Two of these, one low and one high, join the parts of a swinging door that guides stretch film. 600 a year. Positions in mm from the hinge axis:
- hinge tube, 25 in diameter, at (0, 0)
- tie bar, 16 in diameter, at (4.5, -182)
- two film rollers on M5 screws, at (-46, -198) and (-36, -140); film loads a roller with up to 150 N
- a spring latch, M12, at (0, -130) on the lower arm
- a 12 mm inductive switch at (-7, -112) that must see the upper arm when the door is shut
- a fixed 10 mm pin at (0, -32), which has to limit the door's anticlockwise swing to 100 degrees

Three fixed parts must stay clear throughout: a post, 15 in diameter, at (-56, 2); a post, 16 in diameter, at (4, -227); and, level with the upper arm, a bracket with its nearest corner at (-17.7, -73.9). Operators throw the door open many times a shift.

Both arms hold the same tubes and rollers in line, so one blank serves both, and the upper arm simply leaves the latch hole and the slot unused. It is laser-cut from 5 mm S235, which welds to the tube and bar.

Holes of 25.3 and 16.3 let the tubes slide in before welding. The stop is a curved slot of radius 32 round the pin, 10.4 wide. It is shortened by 0.35 degrees at each end to allow for the pin's play, so the door stops at 0 and 100 degrees. At least 14 of steel remains between slot and hinge hole, and nearly 7 outside the slot.

Round the hinge the outline stays within 45 of the axis where it swings past the 15 mm post, which leaves about 4. The rounded far corner stays within 216 and passes the 16 mm post by about 3. Between hinge and latch the arm narrows to 33, which clears the bracket by 2.7. Half of a 150 N roller load, acting 128 beyond the waist's inner end, gives 11 MPa there. The weakest place is the neck between the slot's end and the outer edge, which steps out from x 18 to x 34 here and makes the neck 29 wide: with a lever of 166 it sees 18 MPa if it bears the load alone, against a yield of 235. The step swings clear of all three fixed parts. The waist's edge is at x -15, so the switch's full face, out to -13, still looks at steel.

The step is there for a thrown door. With the tie bar at 1.5 m/s the door (about 0.065 kg m2) brings 2.2 J to a bare steel pin. An edge straight on at x 18 would leave a neck of 13; if pin and arm then give 0.75, that is about 5.9 kN, and some 75 N m on the lower arm's neck, which would yield at 33 alone and at roughly twice that with the strip outside the slot helping. The neck of 29 is stiffer, so pin and arm give about 0.7: the blow rises to 6.3 kN and the neck sees 80 N m, but it yields only at 165 alone. The give would have to fall to 0.34 before it did.

The pin's seat, 10 deep in the aluminium carriage base, doesn't bear that blow: its edge would see some 540 MPa. A seat for 6.3 kN, acting 7.5 above the base, is asked of the base's designer, and the door must not go into use without it.

The model, in FreeCAD:

```python
"""Door arm."""

import FreeCAD as App
import Part
from FreeCAD import Vector
from math import cos, radians, sin, tan

plate_t = 5
clear = {3: 3.4, 4: 4.5, 5: 5.5, 6: 6.6, 8: 9, 10: 11, 12: 13}  # ISO 273 clearance holes
door_rollers, door_bar, latch_at, door_swing, door_stop_r, door_stop_angle = [(-46, -198), (-36, -140)], (4.5, -182), (0, -130), 100, 32, 270
stop_pin_d = 10
both = (-1, 1)


def outline(points):
    """A face through (x, y) or (x, y, corner radius)."""
    corners = []
    for k, point in enumerate(points):
        here, r = Vector(*point[:2], 0), point[2] if len(point) > 2 else 0
        a, b = ((Vector(*points[(k + n) % len(points)][:2], 0) - here).normalize() for n in both)
        half = a.getAngle(b) / 2
        corners.append([here + a * (r / tan(half)), here + (a + b).normalize() * (r / sin(half) - r), here + b * (r / tan(half))] if r else [here])
    rim = []
    for corner, following in zip(corners, corners[1:] + corners[:1]):
        if len(corner) == 3:
            rim.append(Part.Arc(*corner).toShape())
        if (following[0] - corner[-1]).Length > 1e-6:
            rim.append(Part.LineSegment(corner[-1], following[0]).toShape())
    return Part.Face(Part.Wire(rim))


def holes(d, points):
    return [Part.makeCylinder(d / 2, plate_t, Vector(x, y, 0)) for x, y in points]


def arc_slot(centre, r, first, last, width):
    def polar(radius, angle):
        return Vector(radius * cos(radians(angle)), radius * sin(radians(angle)), 0)

    c = Vector(*centre, 0)
    middle = (first + last) / 2
    inner, outer = r - width / 2, r + width / 2
    rim = [
        Part.Arc(c + polar(outer, first), c + polar(outer, middle), c + polar(outer, last)),
        Part.Arc(c + polar(outer, last), c + polar(r, last) + polar(width / 2, last + 90), c + polar(inner, last)),
        Part.Arc(c + polar(inner, last), c + polar(inner, middle), c + polar(inner, first)),
        Part.Arc(c + polar(inner, first), c + polar(r, first) + polar(width / 2, first - 90), c + polar(outer, first)),
    ]
    return Part.Face(Part.Wire([arc.toShape() for arc in rim])).extrude(Vector(0, 0, plate_t))


# wider beside the slot's end, where a thrown door bends the arm
plate = outline([(34, 20, 17), (34, -50, 10), (18, -66, 10), (18, -202, 14), (-62, -213, 14), (-48, -126, 14), (-15, -121, 6), (-15, -50, 10), (-44, -30, 25), (-44, 20, 14)]).extrude(Vector(0, 0, plate_t))
cuts = holes(25.3, [(0, 0)])
cuts += holes(clear[5], door_rollers)
cuts += holes(16.3, [door_bar])
cuts += holes(12.5, [latch_at])
cuts.append(arc_slot((0, 0), door_stop_r, door_stop_angle - door_swing + 0.35, door_stop_angle - 0.35, stop_pin_d + 0.4))

result = plate.cut(cuts)
Part.show(result)
```
